Above a hotplate, a horizontal Ø10 mm stainless arm carries a temperature probe, and it has to be fixed to a vertical Ø12 mm stainless rod at any height, angle and reach. The two cross at right angles with their axes 28 mm apart. Each must be freed and locked on its own, by hand at 0.5 N m, and then hold against a push of 20 N along it; the parts hanging from the rod weigh about 3 N. Fumes, splashes and wiping with 70% ethanol are normal, and 5,000 are needed each year.

Two rods that lock separately need two bores and two screws, and one plain block holds them all. It is milled from 6061 aluminium bar, 60 × 21 × 22 mm, cross-drilled and tapped in a jig, and anodised black.

An M5 thumbscrew enters from each end and presses its rod against the far side of the bore. At 0.5 N m it pushes with about 0.5 / (0.2 × 0.005) = 500 N. Friction at tip and wall then holds 2 × 0.15 × 500 = 150 N, well over the 20 N asked. Each screw has 9 mm of thread in the aluminium, nearly twice its diameter, because it is turned often.

The bores are wider than the rods, 13 mm for the 12 and 12 mm for the 10, so that marks left by the screw tips do not jam the sliding. They are offset by 0.5 and 1 mm, which puts the clamped rods exactly 28 mm apart. The wall beside each bore is 4 mm or more, up to the top and bottom edges, which are chamfered 0.8 mm for the hand.

CAD program (build123d, mm):

```python
"""Cross clamp. Each thumbscrew presses its rod against the far side of a wider bore."""

from build123d import *

UP = (Align.CENTER, Align.CENTER, Align.MIN)
TAP_DRILL = {3: 2.5, 4: 3.3, 5: 4.2, 6: 5, 10: 8.5}
ROD_D = 12
ARM_D = 10
CLAMP, CLAMP_SPAN, CLAMP_BORES, EDGE = (60, 21, 22), 28, (13, 12), 0.8


def tap(holes):
    for mouth, way, thread, length, depth in holes:
        with Locations(Plane(mouth, z_dir=way)):
            Cylinder(thread / 2, length, align=UP, mode=Mode.SUBTRACT)
            Cylinder(TAP_DRILL[thread] / 2, depth, align=UP, mode=Mode.SUBTRACT)


ROD_BORE_X, ARM_BORE_X = (CLAMP_SPAN + CLAMP_BORES[0] - ROD_D) / 2, -(CLAMP_SPAN + CLAMP_BORES[1] - ARM_D) / 2
CLAMP_TAPS = [((side * CLAMP[0] / 2, 0, 0), (-side, 0, 0), 5, 13, 15) for side in (1, -1)]


def clamp_outline():
    return RectangleRounded(*CLAMP[:2], 1.2, mode=Mode.PRIVATE)


outline = clamp_outline()
with BuildPart() as clamp:
    extrude(outline, CLAMP[2] / 2, both=True)
    chamfer(clamp.faces().filter_by(Axis.Z).edges(), EDGE)
    with Locations((ROD_BORE_X, 0, 0)):
        Cylinder(CLAMP_BORES[0] / 2, CLAMP[2], mode=Mode.SUBTRACT)
    with Locations((ARM_BORE_X, 0, 0)):
        Cylinder(CLAMP_BORES[1] / 2, CLAMP[1], rotation=(90, 0, 0), mode=Mode.SUBTRACT)
    tap(CLAMP_TAPS)

result = clamp.part
```
